- Pivot for the links that carry a mower's cutting deck; six per machine, 120,000 a year
- Each pin passes a plastic link, 10 to 15 mm thick with an 8.2 mm bore, and a plastic support beside it with 8.2 mm holes
- Link and support together measure 26.6 to 27.1 mm from outer face to outer face
- The support is two thin walls; the middle of the link is up to 12 mm from the middle of the nearer wall
- Worst load: 290 N across the pin, when the deck runs against a root at one side
- Slow swinging through about 35°
- Wet grass, sand, fertiliser; no lubrication
- It must come out again for service, from the outside

The bores set the diameter at 8 mm. With the link overhanging its support, bending is 290 × 12 = 3,480 N·mm, or about 70 MPa in an 8 mm round. Stainless 304 carries that easily and does not rust into the plastic.

At this quantity a headed pin beats one turned from thicker bar, since almost no metal is cut away. The head is 13 mm across and 2.4 mm high, to bear on the plastic round the hole.

The length under the head is 27.6 mm to a groove, which leaves at least 0.5 mm of play over the stack, so the link swings freely. The groove is 6 mm in diameter and 0.8 mm wide, for a standard 0.7 mm retaining clip that pulls off for service. It is the only turned feature. The tip beyond it is bevelled to find the second wall.

CAD program (CadQuery, mm):

```python
"""Link pin."""

import cadquery as cq

PIN_D = 8.0
PIN_GRIP = 27.6

PIN_PROFILE = [
    (0, 2.4),
    (6, 2.4),
    (6.5, 1.9),
    (6.5, 0),
    (PIN_D / 2, 0),
    (PIN_D / 2, -PIN_GRIP),
    (3, -PIN_GRIP),
    (3, -PIN_GRIP - 0.8),
    (PIN_D / 2, -PIN_GRIP - 0.8),
    (PIN_D / 2, -PIN_GRIP - 2.8),
    (PIN_D / 2 - 0.6, -PIN_GRIP - 3.4),
    (0, -PIN_GRIP - 3.4),
]

pin = cq.Workplane("XZ").polyline(PIN_PROFILE).close().revolve(360, (0, 0), (0, 1))

result = pin
```
